If the software fails, a robot's turret must be stopped mechanically at the end of its turn. This part rides under the turret's rim and strikes a steel pawl on the fixed base.

Radii are from the turret's axis, heights from the rim's underside:
- Rim: ductile iron, from radius 179 to 246 mm over a length of 104 mm, at least 15 mm thick. It may be machined from below.
- Pawl: between radii 200 and 222 mm. When it takes the blow, its tip stands about 3 mm under the rim.
- Fixed drum with its rubber seal: out to radius 194 mm, right up to the rim.
- Roof of a fixed box: 15 mm below the rim. The part passes over it.

Load: 28 kN along the direction of travel, from either side, without damage. Oil mist and dust. It must be replaceable from below. 400 a year.

Two M6 screws in shear would see 28,000 / 40 = 700 MPa, so the blow must not go through them. The dog has a base 30 × 68 × 10 mm that is let into the rim. Between its rounded corners, its end bears on the iron with 28,000 / (16 × 10) = 175 MPa, where ductile iron yields above 200, and the screws only keep it from tipping, with 28,000 × 17 / 58 = 8.2 kN at most. Base and pocket differ by 0.03 mm a side, so it cannot hammer.

The tooth stands 12 mm below the rim. It overlaps the pawl by about 9 mm and clears the box by 3. It is 24 mm thick along the travel and 30 mm wide. Even with the force at its tip, the root sees 28,000 × 12 / (30 × 24² / 6) = 117 MPa.

I mill it from heat-treated 42CrMo4 bar, whose hardness keeps the faces from denting. The two screw heads are sunk beside the tooth, out of the pawl's way. Zinc plating keeps off rust.

The part in CadQuery (millimetres):

```python
"""Stop dog, drawn upside down: z = 0 is the rim's underside, and +z points down to the pawl.

x points outward from radius 216, and y lies along the travel."""

import cadquery as cq

CLEAR = {3: 3.4, 4: 4.5, 5: 5.5, 6: 6.6, 8: 9, 10: 11, 12: 13.5, 16: 18}
SINK = {3: 6.5, 4: 8, 5: 10, 6: 11, 8: 15, 10: 18}  # counterbores
SLIP = 0.03  # comes off a pilot or shaft that slides into its bore
DOG_BASE, DOG_TOOTH, DOG_SCREW_SPAN = (30, 68, 10), (24, 12), 48  # its base is let into the rim, which takes the blow off the screws

DOG_SCREWS = [(0, DOG_SCREW_SPAN / 2), (0, -DOG_SCREW_SPAN / 2)]
width = DOG_BASE[0] - 2 * SLIP
length = DOG_BASE[1] - 2 * SLIP

base = (
    cq.Workplane("XY")
    .rect(width, length)
    .extrude(-DOG_BASE[2])
    .edges("|Z")
    .fillet(7 - SLIP)
    .faces(">Z")
    .workplane(origin=(0, 0, 0))
    .pushPoints(DOG_SCREWS)
    .cboreHole(CLEAR[6], SINK[6], 6.5)
)

tooth = cq.Workplane("XY").rect(width, DOG_TOOTH[0]).extrude(DOG_TOOTH[1])

result = base.union(tooth)
```
